- End segment of a robot thumb, which presses objects against the fingers. Origin on its hinge axis; x across, y to the back, z outward.
- Hinge: a 2.5 mm pin in two flanged bushes, 3.5 outside and 3 long, flange 4.6 × 0.4.
- It swings 40° in a fork 10.7 wide, which clears a radius of 6.9 and whose arms end in a radius of 6, both about the hinge axis. Bosses 4.6 across stand in the fork, 8.6 apart.
- A strut 1.5 thick, eye radius 2, pushes on a 2 mm pin at (y, z) = (3.45, −2.89) with up to 180 N, in the middle plane.
- A spring's hook, 0.45 wire, pulls on the same pin at x = −2.65.
- A flat-backed rubber pad covers the front. Its flat face passes 5.8 in front of the hinge axis and leans 14° to the back; places on it are measured along it, from its point nearest the axis. Its key is 1.9 thick, a disc segment of radius 5.8 and 4.1 deep, centred 12.5 out.
- Up to 28 N on the pad, square to its flat face and 25.5 out along it.
- Dry, indoors; 300 a year.

Most of the fine features lie within 7 mm of the hinge. The part is milled from solid 7075-T6, from each side in turn.

A barrel 10.4 mm wide and 5.85 mm in radius fits the fork with 0.15 mm a side. The bushes are pressed in from both ends and sunk so that their flanges end 8.3 mm apart, facing the fork's bosses.

A 2 mm slot lets the strut swing. The spring gets its own 1.4 mm slot, because only its hook has to enter; a wider one would take metal from under a bush. The 2 mm pin is pressed right across the barrel.

The front is a flat face leaning 14°, for bonding the pad. A 2 mm slot with a 6 mm radius takes the pad's key, and an M2.5 hole from the side lets a set screw pinch it. The body tapers from 14.6 to 13 mm and ends round, 35.5 mm out. One side also has a short 1 mm slit.

The part in CadQuery (millimetres):

```python
"""Thumb tip."""

import math
import cadquery as cq

LINK_PIN_D = 2
PIN_SEAT = LINK_PIN_D - 0.01
EYE_LEAD_IN = 0.2
BUSH_D = 3.5
BUSH_FLANGE_T, BUSH_FLANGE_SEAT = 0.4, 5.1
SLOT_W = 2
LUG_NOTCHES = [(-1, 1.8), (1, 0.7)]  # side, width
STRUT_SLOT = [(-8, -1), (9, 0)]  # the floor of the slot in a fingertip
SPRING_SLOT, SPRING_SLOT_X = [(-8, -4.2), (1.5, -2.6), (9, 6.4)], (-3.4, -2)  # floor and sides of the slot for the spring's long hook
BARREL_W = 10.4
THRUST_FACE = 4.15
EYE_R = 2
KEY_W, KEY_R, KEY_DEEP, KEY_Z = 2, 6, 4.3, 12.5  # the tip pad's key
KEY_SCREW_DEEP = 2.6
PAD_START = 5.4


def polar(radius, degrees, about=(0, 0)):
    return about[0] + radius * math.cos(math.radians(degrees)), about[1] + radius * math.sin(math.radians(degrees))


LEVER = polar(4.5, -40)  # the pin in each tip that the strut pushes and the spring pulls
TIP_R, TIP_W = 6, 14.6
TIP_L, TIP_LEAN, NAIL_W = 35.5, 14, 13
CROWN = [(-10, 12), (1, 12), (9, 8.8), (18, 5.9), (27, 3.6), (36, 1.8)]
TIP_SLIT, TIP_SLIT_W, TIP_SLIT_FLOOR = [(2.6, 5), (1.6, 9)], 1, 6.2  # in the thumb tip's side, as wide as the smallest cutter
LEAD_IN = 0.3


def across(x):
    """The workplane at x, with y and z as its axes."""
    return cq.Workplane("YZ", origin=(x, 0, 0))


def belt(plane, *wheels):
    """Draws a belt round circles (u, v, radius), taken anticlockwise; radius 0 is a corner."""
    pairs = list(zip(wheels, wheels[1:] + wheels[:1]))
    normals = [math.degrees(math.atan2(b[1] - a[1], b[0] - a[0]) - math.acos((a[2] - b[2]) / math.dist(a[:2], b[:2]))) for a, b in pairs]
    path = plane.moveTo(*polar(wheels[0][2], normals[-1], wheels[0]))
    for k, (a, b) in enumerate(pairs):
        if a[2]:
            sweep = (normals[k] - normals[k - 1]) % 360
            path = path.threePointArc(polar(a[2], normals[k - 1] + sweep / 2, a), polar(a[2], normals[k], a))
        path = path.lineTo(*polar(b[2], normals[k], b))
    return path.close()


def lead_in(at, way, diameter, size=LEAD_IN):
    return cq.Solid.makeCone(diameter / 2 + size, diameter / 2 - 0.1, size + 0.1, cq.Vector(*at), cq.Vector(*way))


def between(rows, at):
    """A value between the given ones, on a curve that never overshoots them."""
    rates = [(b[1] - a[1]) / (b[0] - a[0]) for a, b in zip(rows, rows[1:])]
    slopes = [rates[0], *(2 * p * q / (p + q) if p * q > 0 else 0 for p, q in zip(rates, rates[1:])), rates[-1]]
    k = min(max(sum(row[0] <= at for row in rows) - 1, 0), len(rows) - 2)
    (start, a), (end, b) = rows[k], rows[k + 1]
    h = end - start
    t = (at - start) / h
    return ((1 + 2 * t) * (1 - t) ** 2 * a + t * (1 - t) ** 2 * h * slopes[k]
        + t * t * (3 - 2 * t) * b + t * t * (t - 1) * h * slopes[k + 1])


def arch(half, height, fullness, z, spans=10):
    """Evenly spaced points of an arch that stands on y = 0; fullness 2 is an ellipse."""
    power = 2 / fullness
    fine = []
    for k in range(801):
        turn = math.pi * (1 - math.cos(math.pi * k / 800)) / 2
        x = -half * math.copysign(abs(math.cos(turn)) ** power, math.cos(turn))
        fine.append(cq.Vector(x, height * math.sin(turn) ** power if 0 < k < 800 else 0, z))
    run = [0]
    for a, b in zip(fine, fine[1:]):
        run.append(run[-1] + (b - a).Length)
    points = []
    for k in range(1, spans):
        far = run[-1] * k / spans
        i = sum(length <= far for length in run) - 1
        points.append(fine[i] + (fine[i + 1] - fine[i]).normalized() * (far - run[i]))
    return [fine[0], *points, fine[-1]]


def arch_section(points):
    """The closed section through an arch's points; it runs 1 past the arch's foot."""
    up = cq.Vector(0, 1, 0)
    step = (points[1] - points[0]).Length
    curve = cq.Edge.makeSpline(points, tangents=[up * step, up * -step], parameters=list(range(len(points))), scale=False)
    corners = [points[-1], points[-1] - up, points[0] - up, points[0]]
    return cq.Wire.assembleEdges([curve, *(cq.Edge.makeLine(a, b) for a, b in zip(corners, corners[1:]))])


def tip_form(start):
    """A fingertip's taper and round end, as an arch on its flat face."""
    cap = NAIL_W / 2
    cap_z = TIP_L - cap
    steps = round((cap_z - start) / 1.7)
    rows = [(start + (cap_z - start) * k / steps, 1) for k in range(steps)]
    rows += [(cap_z + cap * math.sin(math.radians(a)), math.cos(math.radians(a))) for a in range(0, 81, 16)]
    sections = []
    for z, share in rows:
        half = between([(-10, TIP_W / 2), (4, TIP_W / 2), (cap_z, cap), (60, cap - 0.1)], z) * share
        height = between(CROWN, z) * (0.3 + 0.7 * share)
        fullness = between([(-10, 3.6), (3, 3.6), (20, 2.6), (45, 2.4)], z)
        sections.append(arch_section(arch(half, height, fullness, z)))
    return cq.Solid.makeLoft(sections)


# the tip on its flat palm face, with the key's slot and screw hole
tip = (
    cq.Workplane(obj=tip_form(-9))
    .cut(cq.Workplane("XY").box(40, 10, 120).translate((0, -5, 0)))
    .cut(across(-KEY_W / 2).center(KEY_DEEP - KEY_R, KEY_Z).circle(KEY_R).extrude(KEY_W))
    .cut(across(0).center(KEY_SCREW_DEEP, KEY_Z).circle(2.5 / 2).extrude(10))
)

# from the frame of the flat palm face to that of the joint
tip = tip.translate((0, 0.2 - TIP_R, 0)).rotate((0, 0, 0), (1, 0, 0), -TIP_LEAN)

barrel = TIP_R - 0.15
tip = tip.intersect(
    belt(across(-10), (0, 0, barrel), (*LEVER, EYE_R), (15, 25, 0), (15, 50, 0), (-15, 50, 0), (-barrel - 0.1, 3, 0))
    .extrude(20)
)

# room for the fork beside the barrel
for side in (-1, 1):
    depth = side * (10 - BARREL_W / 2)
    tip = tip.cut(
        across(side * BARREL_W / 2)
        .circle(TIP_R + 0.3).extrude(depth)
        .moveTo(-12, -12).rect(12, PAD_START - 0.1 + 12, centered=False).extrude(depth)
        .moveTo(0, -12).rect(12, 3.5 + 12, centered=False).extrude(depth)
    )

# the seats of the hinge's two bushes
shoulder = THRUST_FACE - BUSH_FLANGE_T
tip = tip.cut(across(-shoulder).circle(BUSH_D / 2).extrude(2 * shoulder))
for side in (-1, 1):
    tip = tip.cut(across(side * shoulder).circle(BUSH_FLANGE_SEAT / 2).extrude(side * 5))
    tip = tip.cut(lead_in((side * shoulder, 0, 0), (-side, 0, 0), BUSH_D))

# the link pin's seat, with a lead-in on the side that the pin comes from
tip = tip.cut(across(-BARREL_W / 2).center(*LEVER).circle(PIN_SEAT / 2).extrude(BARREL_W))
tip = tip.cut(lead_in((BARREL_W / 2, *LEVER), (-1, 0, 0), PIN_SEAT, EYE_LEAD_IN))

for (x0, x1), floor in (((-SLOT_W / 2, SLOT_W / 2), STRUT_SLOT), (SPRING_SLOT_X, SPRING_SLOT)):
    tip = tip.cut(across(x0).polyline([(-8, -9), (9, -9), *floor[::-1]]).close().extrude(x1 - x0))
for side, width in LUG_NOTCHES:
    tip = tip.cut(
        across(side * (BARREL_W / 2 - width)).polyline([(-8, -9), (2, -9), (-8, 0.5)]).close().extrude(side * width)
    )

tip = tip.cut(
    belt(across(TIP_SLIT_FLOOR), *((*at, TIP_SLIT_W / 2) for at in TIP_SLIT)).extrude(TIP_W - TIP_SLIT_FLOOR)
)

result = tip
```
